Inside our flail head, cut material and stones come up the front slope and strike the roof just behind its front bend. The roof is 3 mm sheet and is welded into the housing, so it can't be replaced. We want a part that takes those blows and that a crew can change beside the road.

Datum: the rotor's axis and the head's middle. The roof's inside is flat, 188.5 mm above the axis, and starts 120 in front of it. It has four 11 mm holes, 92 and 28 in front of the axis, 400 to each side. The end plates stand 585 from the middle. Hammers sweep a circle of 170 mm radius, out to 575 on each side, with tips at 50 m/s.

Production is 300 machines a year, one each, plus spares.

Stones at up to 50 m/s call for hardness, and a flat part needs no forming. So I laser it from 4 mm wear steel of 450 HB and leave it flat. It is thicker than the roof that it protects.

It is 1,150 mm long, the width that the hammers sweep, which leaves 10 mm to each end plate. It is 104 wide, from 112 to 8 mm in front of the rotor's axis. The front edge stays 8 mm behind the start of the flat, so the liner lies close to the roof and doesn't ride up on the bend.

Four 11 mm holes match the roof's, for M10 bolts with their nuts outside, where a spanner reaches them. Under the liner the bolt heads still clear the hammers by about 9 mm. At 3.7 kg one person can hold it up while another puts in the bolts.

The part in build123d (millimetres):

```python
"""Wear liner. x runs to the rear, with the rotor's axis at x = -1370; y = 0 is the head's middle. z = 0 is the underside, 184.5 above the axis."""

import math
from build123d import *

CLEAR = {5: 5.5, 6: 6.6, 8: 9, 10: 11, 12: 13.5, 16: 17.5}  # clearance holes, ISO 273
HEAD_IN = 585
LINER_SCREWS = [(x, y) for x in (-1462, -1398) for y in (-400, 400)]


def outline(points, radius=0):
    """A face through corners (x, y) or (x, y, radius); radius rounds those that name none."""
    corners = [(Vector(p[0], p[1]), p[2] if len(p) > 2 else radius) for p in points]
    if sum((a[0].cross(b[0])).Z for a, b in zip(corners, corners[1:] + corners[:1])) < 0:
        corners.reverse()
    ends, edges = [], []
    for (a, _), (b, r), (c, _) in zip(corners[-1:] + corners[:-1], corners, corners[1:] + corners[:1]):
        back, on = (a - b).normalized(), (c - b).normalized()
        half = math.acos(max(-1, back.dot(on))) / 2
        r = r if back.dot(on) > -0.9999 else 0
        leg = r / math.tan(half)
        ends.append((b + back * leg, b + (back + on).normalized() * (r / math.sin(half) - r) if r else None, b + on * leg))
    for (start, middle, end), after in zip(ends, ends[1:] + ends[:1]):
        if middle is not None:
            edges.append(Edge.make_three_point_arc(start, middle, end))
        if (after[0] - end).length > 1e-6:
            edges.append(Edge.make_line(end, after[0]))
    return Face(Wire(edges))


def holes(d, points):
    with Locations(*[tuple(p) for p in points]):
        Circle(d / 2, mode=Mode.SUBTRACT)


with BuildPart() as liner:
    with BuildSketch():
        add(outline([(-1482, 10 - HEAD_IN), (-1378, 10 - HEAD_IN), (-1378, HEAD_IN - 10), (-1482, HEAD_IN - 10)], 5))
        holes(CLEAR[10], LINER_SCREWS)
    extrude(amount=4)

result = liner.part
```
